- Two lugs stand on each foot of a walking robot, before and behind the ankle's cross, and carry the axis on which the foot rolls. Eight a year.
- Datum: roll axis and the lug's inner face, which lies 24 mm from the pitch axis.
- Bearing: 12 x 28 x 8, flush with the inner face. The pin's end must show outside.
- Encoder cap on the outer face of the front lug: M3 screws 18 mm either side of the axis.
- Foot plate: its top is 59 below the roll axis, it is 8 thick, and M5 x 20 countersunk screws come up through it 16 either side.
- Above, from 20 mm over the axis, a block of the shin reaches 10 mm either side of the pitch axis. The foot pitches up to 25 degrees towards it.
- Load: 1.4 kN down, 0.8 kN up, and 1.4 kN outward along the roll axis, as the ankle's rods pull at a slant.

The tight spot is at the top. With the foot pitched by 25 degrees, the lug's upper inner edge swings towards the shin's block. A top radius of 22 mm leaves 2.4 mm there, and still puts 8 mm of metal round the bearing and 2.5 on either side of the encoder screws.

From that radius the sides spread to 52 mm at the foot, which gives the two screws a broad base against sideways loads. Above the step at its foot, the lug is 10 mm thick: an 8 mm bearing seat and a 2 mm shoulder, with a 24 mm hole for the pin's end. This leaves 2.5 mm on either side of the M5 threads where they end, above the step. The screws engage by 12 mm, and 0.8 kN of pull is 400 N on each.

The thrust along the roll axis sets the depth of the base: 1.4 kN at a height of 59 mm is 83 N m, but two M5 screws clamp with about 16 kN, and would keep a base 10 mm deep closed only up to 16 x 10 / 6 = 27 N m. So the base has a step on its outer face, 10 mm deep, 10 high and as wide as the lug. On a base of 20 mm the load rests 5 + 83 / 16 = 10 mm from the inner face, in the middle third, and the joint stays closed. Behind the rear lug, the step ends 2 mm short of the heel's block.

Just over the step, 49 mm below the axis, the thrust bends a section of 51 x 10 with about 81 N/mm2, less than a third of the yield of 6061, so the lug is milled from that. Both lugs get the encoder's threads, which keeps them one piece.

The model, in build123d:

```python
"""Foot lug."""

import math
from functools import cache
from build123d import *

HIP_Z = 810
THIGH = 360
SHIN = 360
ANKLE_Z = HIP_Z - THIGH - SHIN
BOTH = (-1, 1)
LEAD_IN = 0.5
ENCODER_PCD = 36
JOINT_BEARING = (12, 28, 8)  # 6001
PAD_T, SOLE_T, CELL_ROOM, INSTEP_T = 3, 6, 14, 8
SOLE_TOP = PAD_T + SOLE_T - ANKLE_Z
INSTEP_TOP = SOLE_TOP + CELL_ROOM + INSTEP_T
FOOT_LUG_T, FOOT_LUG_R, FOOT_LUG_SCREW = 10, 22, 16
FOOT_LUG_STEP = (10, 10)  # depth and height, at the foot of the outer face: it keeps the joint closed under the thrust
X, Y, Z = Vector(1, 0, 0), Vector(0, 1, 0), Vector(0, 0, 1)
UNDER = (Align.CENTER, Align.CENTER, Align.MAX)


def polar(radius, angle):
    return radius * math.cos(math.radians(angle)), radius * math.sin(math.radians(angle))


def seats(way, *points):
    """Places for holes and their screws: z points out of the work."""
    return [Location(Plane(p, x_dir=Y if abs(Vector(way).X) > 0.99 else X - Vector(way) * Vector(way).X, z_dir=way)) for p in points]


def circle_seats(pcd, count, z, way=Z, start=0):
    return seats(way, *[(*polar(pcd / 2, start + 360 * k / count), z) for k in range(count)])


def drill(places, d, depth):
    with Locations(*places):
        Cylinder(d / 2, depth, align=UNDER, mode=Mode.SUBTRACT)


def bore(places, d, depth):
    """A seat with a lead-in."""
    drill(places, d, depth)
    with Locations(*places):
        Cone(d / 2, d / 2 + LEAD_IN, LEAD_IN, align=UNDER, mode=Mode.SUBTRACT)


def belt(wheels, plane=Plane.XY):
    """The face inside a belt that runs anticlockwise round circles (u, v, radius); a negative radius lies outside."""
    runs = []
    for (u0, v0, r0), (u1, v1, r1) in zip(wheels, wheels[1:] + wheels[:1]):
        turn = math.atan2(v1 - v0, u1 - u0) + math.asin((r0 - r1) / math.hypot(u1 - u0, v1 - v0))
        out = Vector(math.sin(turn), -math.cos(turn))
        runs.append((Vector(u0, v0) + out * r0, Vector(u1, v1) + out * r1))
    return joined([(runs[k - 1][1], runs[k - 1][1] - runs[k - 1][0], runs[k][0]) for k in range(len(runs))], plane)


def joined(ends, plane):
    edges = []
    for (start, way, end), after in zip(ends, ends[1:] + ends[:1]):
        if (end - start).length > 1e-6:
            edges.append(Edge.make_tangent_arc(start, way, end))
        if (after[0] - end).length > 1e-6:
            edges.append(Edge.make_line(end, after[0]))
    return plane * Face(Wire(edges))


def slab(face, way, amount, mode=Mode.ADD):
    extrude(face, amount, dir=way, mode=mode)


def encoder_seats(z):
    return circle_seats(ENCODER_PCD, 2, z)


def flat(points, z, way=Z):
    return seats(way, *[(x, y, z) for x, y in points])


def bearing_seat(places, thickness):
    bore(places, JOINT_BEARING[1], JOINT_BEARING[2])
    drill(places, JOINT_BEARING[1] - 4, thickness)


@cache
def make_foot_lug():
    """z = 0 is the face toward the cross."""
    depth, height = FOOT_LUG_STEP
    with BuildPart() as lug:
        slab(belt([(0, 0, FOOT_LUG_R), (-26, INSTEP_TOP, 0), (26, INSTEP_TOP, 0)]), Z, FOOT_LUG_T + depth)
        with Locations((0, INSTEP_TOP + height, FOOT_LUG_T)):  # all above the step
            Box(60, 100, depth, align=(Align.CENTER, Align.MIN, Align.MIN), mode=Mode.SUBTRACT)
        bearing_seat(flat([(0, 0)], 0, -Z), FOOT_LUG_T)
        drill(encoder_seats(FOOT_LUG_T), 3, FOOT_LUG_T)
        drill(seats(-Y, *[(s * FOOT_LUG_SCREW, INSTEP_TOP, FOOT_LUG_T / 2) for s in BOTH]), 5, 15)
    return lug.part


result = make_foot_lug()
```
